Background: two painted steel posts come down through the plastic roof of an outdoor vehicle's electronics housing. Rain must not follow them in.

Requirements:
- Post: 60 mm outside diameter, upright.
- Roof: 4 mm ABS with a 63 mm hole. The post may stand up to 1.5 mm off the hole's centre.
- Under the roof 30 mm are free before the next steel part.
- The seal is fixed to the roof's underside first. The post is then pushed down through it.
- The roof moves a little against the post with heat and vibration.
- −20 to 60 °C, sunlight through the gap, road salt.
- Nothing should show from outside.
- 80 pieces a year.

Ozone, frost and sun point to EPDM. A flat ring is enough, cut from 6 mm sheet without a mould.

The bore is 55 mm, so the post stretches it by 5 mm, about 9%. That presses the lip on all round, by 2.5 mm with the post in the middle. With the post 1.5 mm off centre, 1 mm of squeeze is left on one side. A 57 mm bore has only 1.5 mm to start with: there the squeeze is used up and the lip only just touches. Without pressure it can't be relied on to keep rain out, and a bore cut slightly too large leaves a gap. The 55 mm bore with the post off centre is still to be tested with water.

Outside it measures 80 mm. Around the 63 mm roof hole this leaves an 8.5 mm wide ring to glue to the roof's underside, hidden from view. The 6 mm thickness gives the lip some length along the post and still leaves 24 mm free underneath.

CAD program (CadQuery, mm):

```python
"""Post seal."""

import cadquery as cq

POST_D = 60
SEAL_T = 6  # round each post under the roof


def ring(bore, outside, low, high):
    return (
        cq.Workplane("XY", origin=(0, 0, low))
        .circle(outside / 2)
        .circle(bore / 2)
        .extrude(high - low)
    )


def make_post_seal():
    """Its bore still squeezes the post by 1 mm on the slack side when that stands 1.5 mm off centre."""
    return ring(POST_D - 5, POST_D + 20, -SEAL_T, 0)


result = make_post_seal()
```
